The nose of a drone carries lidar, camera and radar on a bracket on its left side. Alone, the bracket would shake with the blades, which beat at up to 83 Hz. This part supports the right side.

The datum is the front beam's face, on the aircraft's centre line, level with the middle of a shelf:
- Shelf: its edge is 44 mm to the right, with M4 threads 13 and 63 mm ahead of the beam.
- Beam: M5 threads 57 mm to the right, 7 and 35 mm below.
- Lamp: its end face is also 44 mm to the right. It has M4 threads 48.9 mm ahead and 121.0 mm below, and 43.7 mm ahead and 140.3 mm below.

Keep it light. A vented plastic shell covers all but its lower end. 1,000 a year.

Shelf edge and lamp end lie in one plane, and the beam's face is square to it. A flat web with one bent foot reaches all three. I cut it by laser from 2.28 mm 5052-H32, which takes a tight bend, and anodise it.

The web stands on edge, so it is stiff up and down and fore and aft. Screwed to the shelf at two points 50 mm apart, it closes bracket, shelf and beam to a box, and that resists the twisting that one bracket alone would allow. The first frequency is still to be measured.

The foot turns outward, where a key reaches its two M5 screws, and is 54 mm high. For the lamp, an arm 28 mm wide runs down from the web and holds it with two screws, so that it can't tilt.

The part in FreeCAD (millimetres):

```python
"""Nose stay. With the bracket and the shelf it makes a box, which is meant to keep the sensors' first mode above the blades' beat.

X runs to the rear, Y up and Z to the aircraft's left. The datum on the beam's face lies at (55, 788, 46.28).
"""

import math
import FreeCAD as App
import Part
from FreeCAD import Vector

BEAM_AT = 185
BEAM_W = 40
BEAM_FACE = BEAM_AT + BEAM_W / 2
BRACKET_T = 2.28
NOSE_SCREWS_Z = (753, 781)
BRACKET_X = 44
BRACKET_SCREW_X = 57
SHELF_Z = 788
SHELF_SIDES = (-268, -218)
LAMP_AT = (-260, 655)
LAMP_TILT = 15
LAMP_PORT = (10, -9)
SIDES = (-1, 1)


def outline(points):
    """A face through points (x, y) or (x, y, corner radius)."""
    corners = []
    for i, p in enumerate(points):
        at = Vector(p[0], p[1], 0)
        if len(p) == 2:
            corners.append((at, None, at))
            continue
        before, after = points[i - 1], points[(i + 1) % len(points)]
        u = (Vector(before[0], before[1], 0) - at).normalize()
        v = (Vector(after[0], after[1], 0) - at).normalize()
        half = u.getAngle(v) / 2
        setback = p[2] / math.tan(half)
        middle = at + (u + v).normalize() * (p[2] / math.sin(half) - p[2])
        corners.append((at + u * setback, middle, at + v * setback))
    edges = []
    for i, (start, middle, end) in enumerate(corners):
        if middle is not None:
            edges.append(Part.Arc(start, middle, end).toShape())
        edges.append(Part.LineSegment(end, corners[(i + 1) % len(corners)][0]).toShape())
    return Part.Face(Part.Wire(edges))


LAMP_ARM = (-266, -238)
BRACKET_MID = -260
LAMP = App.Placement(Vector(0, *LAMP_AT), App.Rotation(Vector(1, 0, 0), 90 + LAMP_TILT))  # Z along the beam of light
LAMP_PORTS = [(side * LAMP_PORT[0], LAMP_PORT[1]) for side in SIDES]

FOOT_X = -BEAM_FACE - BRACKET_MID
STAY_BEND = FOOT_X - 2 * BRACKET_T  # the inner radius is the thickness
FOOT_Y = (740, 794)
FOOT_END = BRACKET_T - (BRACKET_SCREW_X + 8 - BRACKET_X)

# The web with the lamp's arm
a0, a1 = [y - BRACKET_MID for y in LAMP_ARM]
web = outline([(-15, 780, 10), (-15, 794, 4), (STAY_BEND, 794), (STAY_BEND, 740),
               (a1, 740, 6), (a1, 632, 6), (a0, 632, 6), (a0, 722, 6)]).extrude(Vector(0, 0, BRACKET_T))

# The bend
y0, y1 = FOOT_Y
root = Part.Face(Part.makePolygon([
    Vector(STAY_BEND, y0, 0),
    Vector(STAY_BEND, y1, 0),
    Vector(STAY_BEND, y1, BRACKET_T),
    Vector(STAY_BEND, y0, BRACKET_T),
    Vector(STAY_BEND, y0, 0),
]))
bend = root.revolve(Vector(STAY_BEND, 0, -BRACKET_T), Vector(0, 1, 0), 90)

# The foot on the beam
foot = Part.makeBox(BRACKET_T, y1 - y0, -BRACKET_T - FOOT_END, Vector(FOOT_X - BRACKET_T, y0, FOOT_END))
foot = foot.makeFillet(4, [e for e in foot.Edges
                           if e.Length < BRACKET_T + 0.01 and e.CenterOfMass.z < FOOT_END + 0.01])

# Holes for the lamp, the shelf's screws and the beam's screws
ports = [LAMP.multVec(Vector(0, *port)) for port in LAMP_PORTS]
holes = [Part.makeCylinder(4.5 / 2, BRACKET_T + 2, Vector(y - BRACKET_MID, z, -1))
         for y, z in [*[(p.y, p.z) for p in ports], *[(y, SHELF_Z) for y in SHELF_SIDES]]]
holes += [Part.makeCylinder(5.5 / 2, BRACKET_T + 2,
                            Vector(FOOT_X - BRACKET_T - 1, z, BRACKET_T - (BRACKET_SCREW_X - BRACKET_X)),
                            Vector(1, 0, 0))
          for z in NOSE_SCREWS_Z]

result = web.multiFuse([bend, foot]).removeSplitter().cut(holes)
Part.show(result)
```
